Two people lift a 29 kg underwater vehicle by one handle on each side, with wet gloves, at −10 to 60 °C. The handle spans the 276 mm between the inner faces of two 12 mm plastic frame plates. Measured outboard from a root line that joins the plates, each plate has two holes for M6 screws, at 8 and 28 mm, in a plane that rises 31° outboard. A foam float comes up to 10 mm below that plane near its ends; a scoop in the middle of its top leaves the hand at least 40 mm under the grip. The worst lift is 210 N straight up at the grip. We need 80 a year.

The float leaves room for a plate of 12 mm centred on the screws' plane, with 4 mm to spare. I rout it from acetal, which bends about a third as much as HDPE.

The grip is a bar 16 × 12 mm, centred 108 mm from the root line, above a window 67 mm high for a gloved hand. Because the plane lies at 31°, most of the lift bends the plate: 210 × cos 31° = 180 N, or 90 N per leg. Over the 72 mm down to the foot that is 6.5 N m. A leg 25 mm wide sees 6,500 / (25 × 12² / 6) = 11 MPa, far below acetal's strength.

Screws cut straight into plastic would loosen with repeated lifting. Two 10.2 mm cross holes at each end, 21 mm in, take metal cross dowels for the M6 screws. All outline edges are rounded to 2 mm for the hand.

The model, in OpenSCAD:

```openscad
// Handle, drawn flat: x runs along the root line from midway between the frame plates,
// y outboard in the screws' plane, z square to it.

$fn = 96;

FRAME_Y = 150; // outer faces of the cross frames
PLATE = 12; // frame plates and handle
SPAN = FRAME_Y - PLATE; // half the length between the frames
EDGE_R = 2; // on the edges of routed plates
BARREL_HOLE = 10.2;
HANDLE_SCREWS = [8, 28];
HANDLE_FIT = 6.2;
HANDLE_BARREL = 117;
HANDLE_HOLE_END = 104;
HANDLE_HALF = [[SPAN, 0], [SPAN, 36], [83, 36, 14], [62, 116, 26]];
HANDLE_WINDOW = [[58, 33, 6], [48, 100, 14]];

eps = 0.01;

// Heights through the plate, each with the inset of its rounded edges.
EDGE_STEP = 11.25;
EDGE_LEVELS = [
    for (a = [-90:EDGE_STEP:0])
        [-PLATE / 2 + EDGE_R + EDGE_R * sin(a), EDGE_R * (1 - cos(a))],
    for (a = [0:EDGE_STEP:90])
        [PLATE / 2 - EDGE_R + EDGE_R * sin(a), EDGE_R * (1 - cos(a))]
];
WINDOW_LEVELS = [
    [-PLATE / 2 - eps, -EDGE_R],
    for (level = EDGE_LEVELS) [level[0], -level[1]],
    [PLATE / 2 + eps, -EDGE_R]
];

function unit(v) = v / norm(v);

// Points round one corner at here, inset to the left of the way from back to on.
function corner_points(back, here, on, r, inset) =
    let (
        u = unit(back - here),
        v = unit(on - here),
        half = acos(u * v) / 2,
        inward = unit(u + v),
        turn = sign(cross(here - back, on - here))
    )
    r == 0
        ? [here + inward * turn * inset / sin(half)]
        : let (
            centre = here + inward * r / sin(half),
            crown = atan2(-inward[1], -inward[0]),
            sweep = 90 - half,
            steps = ceil(2 * sweep * $fn / 360)
        )
        [for (i = [0:steps])
            let (a = crown + turn * sweep * (2 * i / steps - 1))
            centre + (r - turn * inset) * [cos(a), sin(a)]];

// Closed outline through corners [x, y] or [x, y, radius], counterclockwise.
function outline(corners, inset = 0) =
    let (
        n = len(corners),
        points = [for (c = corners) [c[0], c[1]]]
    )
    [for (k = [0:n - 1])
        each corner_points(
            points[(k + n - 1) % n], points[k], points[(k + 1) % n],
            len(corners[k]) > 2 ? corners[k][2] : 0, inset
        )];

function flipped(corners) =
    [for (k = [len(corners) - 1:-1:0])
        let (c = corners[k])
        [-c[0], for (i = [1:len(c) - 1]) c[i]]];

function whole(half) = concat(half, flipped(half));

// A plate through the outline, inset at each [z, inset] level.
module shaped_plate(corners, levels) {
    n = len(outline(corners));
    last = len(levels) - 1;
    polyhedron(
        points = [
            for (level = levels)
                for (p = outline(corners, level[1])) [p[0], p[1], level[0]]
        ],
        faces = [
            [for (i = [0:n - 1]) i],
            for (k = [0:last - 1])
                for (i = [0:n - 1])
                    let (
                        j = (i + 1) % n,
                        low = k * n,
                        high = low + n
                    )
                    each [
                        [low + i, high + i, high + j],
                        [low + i, high + j, low + j]
                    ],
            [for (i = [n - 1:-1:0]) last * n + i]
        ],
        convexity = 6
    );
}

module screw_holes() {
    for (side = [0, 1], s = HANDLE_SCREWS)
        mirror([side, 0, 0]) {
            translate([HANDLE_BARREL, s, 0])
                cylinder(d = BARREL_HOLE, h = PLATE + 2 * eps, center = true);
            translate([HANDLE_HOLE_END, s, 0])
                rotate([0, 90, 0])
                    cylinder(d = HANDLE_FIT, h = SPAN - HANDLE_HOLE_END + eps);
        }
}

module handle() {
    difference() {
        shaped_plate(whole(HANDLE_HALF), EDGE_LEVELS);
        shaped_plate(whole(HANDLE_WINDOW), WINDOW_LEVELS);
        screw_holes();
    }
}

handle();
```
